One deck separates a microplate reader's dark sample room from the optics above and carries those optics. x is from the centreline, y from 171 mm behind the front, z from the bench.

- Rests at z 158 on M5 posts at (±230, -135), (±230, 90) and (±230, 322).
- Walls at x ±238.5 and y -150; a 4 mm foam edge strip is squeezed to 2.8 mm. The back wall's foam ends at y 338.
- Plates are loaded through 144 x 126 mm openings centred at (-52, -79) and (123.3, -79).
- Plates pass below with their tops at z 157, as far back as y 214.
- Measuring head, over 4 kg: M4 threads at x -116 and 44, y 110 and 150. Its 24 mm nose at (4, 130) reaches 5 mm below its seat and must not project.
- Mains supply: M4 threads at x 140 and 190, y 140 and 290. Flash lamp: the same at x -8 and 16, y 308 and 378.
- Lamp unit: M5 posts at x -85 and 36, y 292 and 382.
- Controller, covers, lid hinges, lid switches and the wells round the loading openings screw on top.
- 400 a year.

The deck is both a light barrier and the base for the optics, so it is one flat plate without joints: 5052, laser cut, drilled and tapped, then anodised black.

Its thickness is 5 mm. The head's nose then ends flush with the underside, and M4 threads for the parts on top get 5 mm of length. The nose passes a 25 mm hole with 0.5 mm all round.

Plates clear the underside by only 1 mm. The screws for head and supply therefore come from below with countersunk heads. The sinks are 2.3 mm deep and leave 2.7 mm of metal.

The edge stays 2.8 mm from the front and side walls, which gives the foam its squeeze. The main area ends at y 340, just over the back wall. Only a 144 mm wide tongue runs on to y 394, to carry the rear of the lamp unit and of the flash lamp.

The two loading openings have 4 mm corner radii and leave a 31.3 mm bar between them.

The model, in CadQuery:

```python
"""Partition."""

import cadquery as cq

TB = 2
CLEAR = {3: 3.4, 4: 4.5, 5: 5.5}
SINK = {3: 6.8, 4: 9.1}
BASE_HALF = 240.5
BASE_FRONT = -152
SURROUND_FEET = [(-145, 15), (48, 208)]  # behind the lids
WELL = (144, 126)
SEAL_GAP = 2.8
LID_W = 189.5
LID_GAP = 3
LID_X = 41
DECK = 163
DECK_T = 5
BLOCK = 34.7
LOAD = (-52, -79)  # middle of the plate under the left lid
RAIL_X_L = 210
TRAVEL_X = RAIL_X_L - BLOCK
BULKHEAD_Y = 338
DECK_HALF, DECK_FRONT, DECK_BACK = BASE_HALF - TB - SEAL_GAP, BASE_FRONT + TB + SEAL_GAP, BULKHEAD_Y + 2
DECK_POSTS = [(x, y) for x in (-230, 230) for y in (-135, 90, 322)]
AXIS = (4, 130)
HEAD_FEET = [(x, y) for x in (-120, 40) for y in (-20, 20)]
TUBE_D = 24
LAMP_POSTS = [(x, y) for x in (-85, 36) for y in (292, 382)]
BOARD_AT = (-125, 227)
BOARD_HOLES = [(x, y) for x in (-95, 0, 95) for y in (-50, 50)]
SUPPLY_AT = (165, 215)
SUPPLY_HOLES = (50, 150)
FLASH_AT = (AXIS[0], 343)
FLASH_HOLES = (24, 70)


def on(points, about):
    return [(about[0] + x, about[1] + y) for x, y in points]


def square(dx, dy, about=(0, 0)):
    return [(about[0] + i * dx / 2, about[1] + j * dy / 2) for i in (-1, 1) for j in (-1, 1)]


LUGS_X = [LID_X + k * (LID_W + LID_GAP) for k in (-1, 0, 1)]
WELLS = [(LOAD[0] + x, LOAD[1]) for x in (0, TRAVEL_X)]
SWITCHES = [(-136, -70), (210, -70)]  # for lids
HEAD_SCREWS = on(HEAD_FEET, AXIS)
FLASH_SCREWS = square(*FLASH_HOLES, FLASH_AT)
SUPPLY_SCREWS = square(*SUPPLY_HOLES, SUPPLY_AT)
WELL_HOLES = [(s * (WELL[0] / 2 + 7.5), -22) for s in (-1, 1)]
WELL_SCREWS = [p for well in WELLS for p in on(WELL_HOLES, well)]
SURROUND_SCREWS = [(x, 8) for x0, x1 in SURROUND_FEET for x in (x0 + 15, x1 - 15)]
LUG_FEET = [(-13, 8), (-13, 20)]
LUG_SCREWS = [p for x in LUGS_X for p in on(LUG_FEET, (x, 0))]
SWITCH_SCREWS = [p for s in SWITCHES for p in on([(0, -15), (0, 15)], s)]

top = cq.Workplane("XY", origin=(0, 0, DECK))
underside = cq.Workplane(cq.Plane((0, 0, DECK - DECK_T), (1, 0, 0), (0, 0, -1)))

wells = top.pushPoints(WELLS).rect(*WELL).extrude(-DECK_T).edges("|Z").fillet(4)

deck = (
    cq.Workplane("XY", origin=(0, 0, DECK))
    .polyline([
        (-DECK_HALF, DECK_FRONT),
        (DECK_HALF, DECK_FRONT),
        (DECK_HALF, DECK_BACK),
        (44, DECK_BACK),
        (44, 394),
        (-100, 394),
        (-100, DECK_BACK),
        (-DECK_HALF, DECK_BACK),
    ])
    .close()
    .extrude(-DECK_T)
    .edges("|Z")
    .fillet(1)
    .cut(wells)
    .pushPoints(DECK_POSTS + LAMP_POSTS)
    .hole(CLEAR[5])
    .pushPoints(SURROUND_SCREWS + LUG_SCREWS)
    .hole(4)
    .pushPoints(SWITCH_SCREWS + WELL_SCREWS + on(BOARD_HOLES, BOARD_AT))
    .hole(3)
    .pushPoints([AXIS])
    .hole(TUBE_D + 1)
)

# countersunk from below, where y runs the other way
deck = (
    deck.copyWorkplane(underside)
    .pushPoints([(x, -y) for x, y in HEAD_SCREWS + FLASH_SCREWS + SUPPLY_SCREWS])
    .cskHole(CLEAR[4], SINK[4], 90)
)

result = deck
```
